The top hatch of a pool cleaner opens for emptying. Its cover lies flush in an arched roof that falls 33 mm over 145 mm to each side.

Millimetres from the body's centre at floor level, x along, y across.

- Rebate: x ±113.5, y ±138.5, with a ledge at least 3 wide. The ledge lies 2.55 below the roof's surface, and 3.9 along the hinged edge, which dips as the cover opens. Its ends are drawn in to x −91 and x 31 at y 0.
- Hinge: two 3 mm pins at y 138, z 167.2, each reaching in to x ±31 from lugs at x ±36.3 to 42.3. Beside each lug, at x ±31.6 to ±36.3, the roof is cut away out to y 142 and down to z 163.3 for the cover's knuckles. Opens 100°.
- Latch to be carried: 74 × 45, y −94 to −48.5. It turns 12° on 3 mm pins at y −51.5, z 182, x ±31 to ±41. Its 12 mm wide hook passes down at y −53.5 to −48.8, with the two ribs on its back that flank the spring.
- Latch spring: 6 across, y −66 to −51, z 163.2.
- Fingers must get at the latch's edge.
- Within x ±42, stay above z 157.
- Suction 6.8 kPa; knocks when open.
- 15,000 a year.

Knocks on an open cover decide the material: polycarbonate, injection-moulded in a polished tool. The skin is 2.5 mm and follows the roof. Its arch has a radius of about 145² ÷ (2 × 33) = 318 mm, so once its edges bear against the rebate, suction causes a membrane stress of about 0.0068 × 318 ÷ 2.5 = 0.9 MPa away from the recess. A flat cover would have to carry the same load in bending.

A recess 75 mm wide, with its floor at z 160, holds the latch and leaves 36 mm beside it for fingers. A slot in the floor lets the hook through, and its ends stop the latch's swing. A small walled seat locates the spring.

The latch's bearings are slots open below, closed by saddles beside them, so the mould forms them without slides. The hinge knuckles need closed holes, 3.2 mm for the 3 mm pins, and two slides make those. The edge leaves 0.5 mm to the rebate all round.

The part in build123d (millimetres):

```python
"""Lid."""

from functools import cache
from math import copysign, cos, hypot, pi, sin
from build123d import *

WALL = 2.5
NOSE, ARCH_Z, CROWN, EAVE, EAVE_Y, FULLNESS = 205, 70, 197, 164, 145, 2.25
LID = [(-113, -138, 4), (113, -138, 4), (111, -69, 8), (81, -64, 20), (50, -38, 60), (25, 0, 28), (50, 38, 60), (81, 64, 20), (111, 69, 8), (113, 138, 4), (-113, 138, 4), (-110, 74, 40), (-85, 0, 90), (-110, -74, 40)]
HINGE_Y, HINGE_Z, HINGE_X = 138, 167.2, 36
RECESS, RECESS_FLOOR = (-37.5, 37.5, -130, -45.5), 160
LATCH_Y = (-94, -48.5)
LATCH_PIVOT = (-51.5, 182)
SPRING_Y = (-66, -51)
HOOK_Y = -48.8
CUT, KEEP, SPARE = Mode.SUBTRACT, Mode.INTERSECT, Mode.PRIVATE


def sketch(corners, at=Plane.XY, grow=0.0):
    """A face through corners (u, v) or (u, v, radius), grown outward by grow."""
    points = [Vector(c[0], c[1]) for c in corners]
    hand = copysign(1, sum(a.cross(b).Z for a, b in zip(points, points[1:] + points[:1])))
    stops = []
    for k, corner in enumerate(corners):
        into, out = (points[k] - points[k - 1]).normalized(), (points[(k + 1) % len(points)] - points[k]).normalized()
        turn, normal = into.cross(out).Z / (1 + into.dot(out)), Vector((into + out).Y, -(into + out).X) * hand
        tip = points[k] + normal * (grow / (1 + into.dot(out)))
        radius = corner[2] if len(corner) > 2 else 0
        if radius:
            radius = max(radius + grow * copysign(1, turn * hand), 0.3)
            stops.append((tip - into * (radius * abs(turn)), tip + (out - into).normalized() * (radius * (hypot(1, turn) - 1)), tip + out * (radius * abs(turn))))
        else:
            stops.append((tip,))
    edges = []
    for here, there in zip(stops, stops[1:] + stops[:1]):
        if len(here) == 3:
            edges.append(Edge.make_three_point_arc(*here))
        if (there[0] - here[-1]).length > 1e-6:
            edges.append(Edge.make_line(here[-1], there[0]))
    return Face(Wire(edges)).moved(at.location)


def rect(u0, u1, v0, v1, radius=0):
    return [(u0, v0, radius), (u1, v0, radius), (u1, v1, radius), (u0, v1, radius)]


def around(u, v, wide, high, radius=0):
    return rect(u - wide / 2, u + wide / 2, v - high / 2, v + high / 2, radius)


def section(profile, at=Plane.XY):
    """The half section (r, z) of a round feature about the normal of at, and that axis."""
    return sketch(profile, Plane(origin=at.origin, x_dir=at.x_dir, z_dir=-at.y_dir)), Axis(at.origin, at.z_dir)


def pad(corners, w0, w1, grow0=0.0, grow1=0.0, at=Plane.XY, mode=Mode.ADD):
    """Extrudes corners from w0 to w1; the two growths give it its draft."""
    if grow0 == grow1:
        return extrude(sketch(corners, at.offset(w0), grow0), w1 - w0, dir=at.z_dir, mode=mode)
    return loft([sketch(corners, at.offset(w0), grow0), sketch(corners, at.offset(w1), grow1)], ruled=True, mode=mode)


def boss(places, w0, w1, d0, d1=None, at=Plane.XY, mode=Mode.ADD):
    """A round boss or hole at each place, from d0 across at w0 to d1 at w1."""
    steps = [section([(0, w0), (d0 / 2, w0), ((d1 or d0) / 2, w1), (0, w1)], Plane(at.from_local_coords(place), at.x_dir, at.z_dir)) for place in places]
    return add([Solid.revolve(face, 360, axis) for face, axis in steps], mode=mode)


@cache
def roof(inset=0.0, reach=176):
    """All that lies under the arched top, or under a skin that far inside it."""
    arches = []
    for y in (-reach, -reach / 2, 0, reach / 2, reach):
        fall = (CROWN - EAVE) * (y / EAVE_Y) ** 2
        rise = CROWN - ARCH_Z - fall - inset * hypot(1, 2 * (CROWN - EAVE) * y / EAVE_Y ** 2)
        turns = [pi * k / 24 for k in range(25)]
        radii = [(abs(cos(t)) ** FULLNESS + abs(sin(t)) ** FULLNESS) ** (-1 / FULLNESS) for t in turns]
        points = [Vector((NOSE - inset) * r * cos(t), y, ARCH_Z + rise * r * sin(t)) for r, t in zip(radii, turns)]
        arches.append(Wire([Edge.make_spline(points, parameters=turns), Edge.make_line(points[-1], points[0])]))
    return Solid.make_loft(arches)


def lid_outline(grow, mode=Mode.ADD):
    return pad(LID, 140, 205, grow - 0.35, grow + 0.55, mode=mode)


def hinge_lugs(grow=0.0, mode=Mode.ADD):
    """The hood's two lugs of the lid's hinge, or the lid's notches for them."""
    lug = [(HINGE_Y - 3.6, 160), (HINGE_Y + 2.2, 160), (HINGE_Y + 2.3, 163.4), (HINGE_Y + 3.6, 163.4), (HINGE_Y + 3.5, HINGE_Z + 3.5, 3.4), (HINGE_Y - 3.5, HINGE_Z + 3.5, 3.4)]
    return add([pad(lug, s * (HINGE_X + 0.3 - grow / 4), s * (HINGE_X + 6.3 + grow / 4), grow, grow, Plane.YZ, SPARE) for s in (-1, 1)], mode=mode)


def hinge_pin_way(side, d=2.91, start=HINGE_X):
    with BuildPart() as way:
        boss([(HINGE_Y, HINGE_Z)], side * start, side * 91, d, at=Plane.YZ)
    return way.part


@cache
def lid_recess(wall=0.0):
    x0, x1, y0, y1 = RECESS
    with BuildPart() as recess:
        pad([(x0 + 3, y0, 9), (x1 - 3, y0, 9), (x1, LATCH_Y[0], 20), (x1, y1, 2), (x0, y1, 2), (x0, LATCH_Y[0], 20)], RECESS_FLOOR - wall, 205, wall - 0.2, wall + 0.6)
    return recess.part


def latch_pin_slots(mode=CUT):
    """Open below; with the saddles beside them they form the latch's bearings."""
    y, z = LATCH_PIVOT
    return add([pad([(y - 1.9, 155), (y + 1.9, 155), (y + 1.6, z + 1.6, 1.58), (y - 1.6, z + 1.6, 1.58)], s * (RECESS[1] - 0.5), s * 44, at=Plane.YZ, mode=SPARE) for s in (-1, 1)], mode=mode)


@cache
def make_lid():
    with BuildPart() as lid:
        lid_outline(0)
        add(roof(), mode=KEEP)
        add(roof(WALL), mode=CUT)
        add(lid_recess(WALL) & roof(1.2))
        add(lid_recess(), mode=CUT)
        for s in (-1, 1):
            pad(around(s * (RECESS[1] - 0.8), LATCH_PIVOT[0], 3, 7), RECESS_FLOOR - 1, LATCH_PIVOT[1], 0.25, 0)
        boss([LATCH_PIVOT], -RECESS[1], RECESS[1], 3.2, at=Plane.YZ, mode=CUT)
        latch_pin_slots()
        hinge_lugs(1.2, CUT)
        for s in (-1, 1):
            boss([(HINGE_Y, HINGE_Z)], s * (HINGE_X - 4), s * (HINGE_X - 0.05), 7, at=Plane.YZ)
        seat = pad(rect(-5.2, 5.2, SPRING_Y[0] - 2, SPRING_Y[0] + 4), RECESS_FLOOR - 1, 168, 0.1, 0, mode=SPARE)
        add(seat - pad(rect(-3.3, 3.3, SPRING_Y[0], SPRING_Y[0] + 6), RECESS_FLOOR - 2, 169, -0.05, 0.05, mode=SPARE))
        pad(rect(-6.5, 6.5, -58.9, HOOK_Y), RECESS_FLOOR - 3, RECESS_FLOOR + 1, mode=CUT)  # the hook's way, whose ends are its stops
        add([hinge_pin_way(s, 3.2, HINGE_X - 5.3) for s in (-1, 1)], mode=CUT)
    return lid.part


result = make_lid()
```
